Design the plain side wall that closes one flat of a spraying drone's hub against spray drift. It stands between two parallel plates, each 2 mm thick and 42 mm apart; each plate has two slots centred 32 mm either side of the wall's middle, 2.2 mm wide and 22.2 mm long with round ends. Lock knobs come within 61 mm of the middle on both sides and must stay free, while separate posts and screws hold the plates together. The hub holds live 44 V wiring, and 1,500 walls are needed a year.

The wall carries no planned load; it has to fill a gap, stay put and not conduct. I rout it from 2 mm phenolic laminate, which insulates and needs no bending or mould.

The body is 112 x 42 mm. Its height matches the gap, and its ends stop 5 mm short of the knobs. Two tabs on each long edge, 20 mm wide and 2 mm high, enter the slots and end flush with the plates' outer faces. No screws are needed, because the closed plates trap the wall.

A router leaves a round inside corner, which would hold the wall off the plate. So a relief of 1.2 mm radius sits beside each tab's root. The tabs' tips have 1 mm chamfers, since several walls must find their slots at once when the top plate comes down. Play across the slot is 0.2 mm.

The model, in CadQuery:

```python
"""Hub wall."""

import cadquery as cq

PLATE_T = 2
HUB_GAP = 42
WALL_L = 112
TAB_L = 20
TAB_AT = 32
TAB_LEAD = 1
WALL_SLOT = (-24, 3, 26, 9)  # across, up, length, width
slotted = False

RELIEF_R = 1.2
edge = HUB_GAP / 2
tip = edge + PLATE_T
half = TAB_L / 2

# one long side with its two tabs, then the other, half a turn round
wall = cq.Workplane("XY").moveTo(-WALL_L / 2, -edge)
for s in (1, -1):
    for x in (-TAB_AT, TAB_AT):
        left, right = x - half, x + half
        wall = (
            wall.lineTo(s * (left - 2 * RELIEF_R), -s * edge)
            # reliefs at the tabs' roots
            .threePointArc((s * (left - RELIEF_R), -s * (edge - RELIEF_R)), (s * left, -s * edge))
            .lineTo(s * left, -s * (tip - TAB_LEAD))
            .lineTo(s * (left + TAB_LEAD), -s * tip)
            .lineTo(s * (right - TAB_LEAD), -s * tip)
            .lineTo(s * right, -s * (tip - TAB_LEAD))
            .lineTo(s * right, -s * edge)
            .threePointArc(
                (s * (right + RELIEF_R), -s * (edge - RELIEF_R)),
                (s * (right + 2 * RELIEF_R), -s * edge),
            )
        )
    wall = wall.lineTo(s * WALL_L / 2, -s * edge).lineTo(s * WALL_L / 2, s * edge)
wall = wall.close().extrude(PLATE_T)

if slotted:
    wall = wall.cut(
        cq.Workplane("XY").center(*WALL_SLOT[:2]).slot2D(*WALL_SLOT[2:]).extrude(PLATE_T)
    )

result = wall
```
